Needed ten times a year: a removable keeper that stops a roller chain from lifting out of the toothed comb that grips it. It is fixed on top of a steel post, 40 mm across the chain and 60 mm along it, whose centre is 45 mm to one side of the chain's. The post's top has two M8 threads, 17 mm either side of its centre along the chain, and stands 1 mm above the chain's plates. The chain is 19.4 mm wide and can press up with 1.3 kN. Fixed bars pass overhead, 40 mm above the post's top, and the keeper with its screws must run under them. Scale and chain oil reach it.

The keeper is a short cantilever over the chain. A piece of 60 x 12 flat bar in S235, 74.7 long, is sawn and drilled. It starts flush with the post's far side and ends flush with the chain's outer edge, so both rows of chain plates are covered.

The weakest section runs through the two 9 mm holes. There the moment is 1.3 kN x 45 mm = 58 N m on 42 x 12² / 6 = 1,008 mm³, which gives 58 MPa.

With 12 mm of bar and an 8 mm screw head it stands 20 mm above the post, half of the room under the fixed bars. It is zinc-plated and not painted, since it comes off whenever the chain is changed.

CAD program (CadQuery, mm):

```python
"""Chain clamp. It lies on the post, and reaches over the chain, toward +x.

The origin is above the post's centre, in the middle of the bar's thickness: the post's top is at z = -6.
"""

import cadquery as cq

CLEAR = {4: 4.5, 5: 5.5, 6: 6.6, 8: 9, 10: 11, 12: 13.5, 16: 17.5, 20: 22}
BRACKET = 12
CHAIN_WIDE = 19.4
CHAIN_POST, CHAIN_POST_X, CLAMP_SCREWS = (40, 60), -45, [(0, g * 17) for g in (-1, 1)]

wide, long = CHAIN_POST
reach = CHAIN_WIDE / 2 - CHAIN_POST_X
clamp = (
    cq.Workplane("XY", origin=(-wide / 2, 0, -BRACKET / 2))
    .box(wide / 2 + reach, long, BRACKET, centered=(False, True, False))
    .faces(">Z")
    .workplane(origin=(0, 0, 0))
    .pushPoints(CLAMP_SCREWS)
    .hole(CLEAR[8])
)

result = clamp
```
